The lid of our laboratory centrifuge is a flat steel plate that needs a smooth outer skin and something to lift it by. x from the centre, y forward of the spin axis, z from the bench.

The plate spans x ±180 and y −186 to 197, with its top at z 270. It offers 4.8 mm screw holes at (±155, 115), (±70, 182), (±160, −75) and (±60, −170), and an 18 mm sight hole on the axis, through which users check that the rotor stands still.

The lid turns by 85° about a line at y −181.1, z 250.5. The housing below is 360 wide with its deck at z 258. The front housing begins on a plane through y 205, z 258 that leans forward by 12°. Behind this plane stands a steel upstand of the deck, with the same lean and its rear face at y 203.2, z 258. Between x ±150 the front housing's top is only at z 288, as far as y 240, and the upstand ends just below that.

People pull up with 120 N at the front edge. Keep below z 340. Ethanol wipes; 3,000 a year.

The steel plate carries the safety loads, so the skin needs only shape and a firm grip. PC-ABS is injection-moulded with 3 mm walls and 1.5 degrees of draft. The top is crowned by 3 mm, and two shallow grooves mark where the crown ends.

The skirt is 370 wide and reaches down to z 256. It covers the plate's edge and overlaps the deck by 2 mm.

At the front a tongue 297 wide runs over the low part of the housing to y 238, with 5 to 6 mm below it. An inner wall just behind y 201 supports it. With 120 N at y 233 over an 80 mm hand, the 3 mm top sees 120 × 32 / (80 × 3² / 6) = 32 MPa. Beside the tongue the front follows the 12 degree joint with a 4 mm gap, of which the deck's upstand leaves about 2 mm free.

Eight bosses with 3.3 mm pilot holes stand on the plate and take tapping screws from below. A funnel flares up from the sight hole, so users can look in at an angle.

The model, in CadQuery:

```python
"""Lid cover."""

from math import cos, radians, sin, tan
import cadquery as cq

SIDES = (-1, 1)
PILOT = 3.3  # for 4.2 tapping screws


def slope(angle):
    return tan(radians(angle))


def mirrored(points):
    return [(s * x, y) for x, y in points for s in SIDES]


DECK = 258
RAKE = 12  # of the joint between lid and fascia
LID_W, LID_REAR, LID_LOW, LID_TOP, CROWN, GROOVE_X = 370, -192, 256, 305, 3, 152.5
WALL = 3
DRAFT = 1.5
LID_FRONT, TONGUE_W, TONGUE_Y, TONGUE_LOW = 201, 297, 238, 294
LINER_Z = 267
LINER_T = 3
COVER_SCREWS = mirrored([(155, 115), (70, 182), (160, -75), (60, -170)])
SIGHT_D = 18


def prism(points, half_width):
    """A side profile (y, z), extruded to both sides of the middle."""
    return cq.Workplane("YZ").polyline(points).close().extrude(half_width, both=True)


def cone(x, y, z, r1, r2, height):
    return cq.Workplane(obj=cq.Solid.makeCone(r1, r2, height, cq.Vector(x, y, z)))


def cover_body(inset=0):
    """The cover filled solid, or the room inside it."""
    half, top, lean = LID_W / 2 - inset, LID_TOP - inset, (LID_TOP - inset - LID_LOW) * slope(DRAFT)
    rear, front, far = LID_REAR + inset, TONGUE_Y + 1 - inset, 60 * slope(DRAFT)
    body = (
        cq.Workplane("XZ", origin=(0, LID_REAR, 0))
        .moveTo(-GROOVE_X, top)
        .lineTo(lean - half, top)
        .lineTo(-half, LID_LOW)
        .lineTo(half, LID_LOW)
        .lineTo(half - lean, top)
        .lineTo(GROOVE_X, top)
        .threePointArc((0, top + CROWN), (-GROOVE_X, top))
        .close()
        .extrude(-(TONGUE_Y + 1 - LID_REAR))
        .intersect(prism([(rear, LID_LOW), (front, LID_LOW), (front - far, LID_LOW + 60), (rear + far, LID_LOW + 60)], LID_W))
    )
    return (
        body.edges()
        .filter(lambda e: e.Center().z > LID_LOW + 1 and abs(abs(e.Center().x) - GROOVE_X) > 1)
        .fillet(1 if inset else 3)
    )


def funnel(wall):
    low = LINER_Z + LINER_T
    return cone(0, 0, low, SIGHT_D / 2 + wall, SIGHT_D / 2 + 5 + wall, LID_TOP + CROWN + 1 - low)


def cover_skin():
    start = (LID_REAR - slope(DRAFT), LID_LOW - 1)
    corner = (LID_REAR + (LID_TOP - LID_LOW) * slope(DRAFT), LID_TOP)
    setback = 3 * slope((90 - DRAFT) / 2)  # of the bend, radius 3
    path = (
        cq.Workplane("YZ", origin=(GROOVE_X, 0, 0))
        .moveTo(*start)
        .lineTo(corner[0] - setback * sin(radians(DRAFT)), corner[1] - setback * cos(radians(DRAFT)))
        .tangentArcPoint((corner[0] + setback, corner[1]), relative=False)
        .lineTo(TONGUE_Y - 10, LID_TOP)
    )
    groove = (
        cq.Workplane(cq.Plane(origin=(GROOVE_X, *start), xDir=(1, 0, 0), normal=(0, slope(DRAFT), 1)))
        .polyline([(-2.8, -0.8), (2.8, -0.8), (0, 0.8)])
        .close()
        .sweep(path)
    )
    return cover_body().cut(groove).cut(groove.mirror("YZ")).cut(funnel(0))


low, rake, stock = LINER_Z + LINER_T, slope(RAKE), cover_body(WALL / 2)
cheek = [(LID_FRONT + (z - DECK) * rake, z) for z in (LID_LOW - 1, LID_TOP + 10)]

cover = cover_skin().cut(cover_body(WALL).cut(funnel(2.5)))
cover = cover.union(
    prism(
        [(LID_FRONT - 2.6, DECK + 2), (LID_FRONT - 0.8, DECK + 2), (LID_FRONT - 0.3, LID_TOP + 5), (LID_FRONT - 3.1, LID_TOP + 5)],
        LID_W / 2,
    ).intersect(stock)
)
for x, y in COVER_SCREWS:
    cover = cover.union(cone(x, y, low, 4.2, 4.7, 45).intersect(stock))
    cover = cover.cut(cone(x, y, low, PILOT / 2, PILOT / 2 - 0.3, LID_TOP - WALL - low))

# the front: raked cheeks, and a tongue to lift it by
tongue_top = TONGUE_W / 2 + 20 * slope(DRAFT)
tongue = (
    cq.Workplane("XZ")
    .polyline([
        (TONGUE_W / 2, TONGUE_LOW),
        (tongue_top, TONGUE_LOW + 20),
        (-tongue_top, TONGUE_LOW + 20),
        (-TONGUE_W / 2, TONGUE_LOW),
    ])
    .close()
    .extrude(-(TONGUE_Y + 5))
)
cover = cover.cut(
    prism([cheek[0], cheek[1], (TONGUE_Y + 5, cheek[1][1]), (TONGUE_Y + 5, cheek[0][1])], LID_W).cut(tongue)
)

result = cover
```
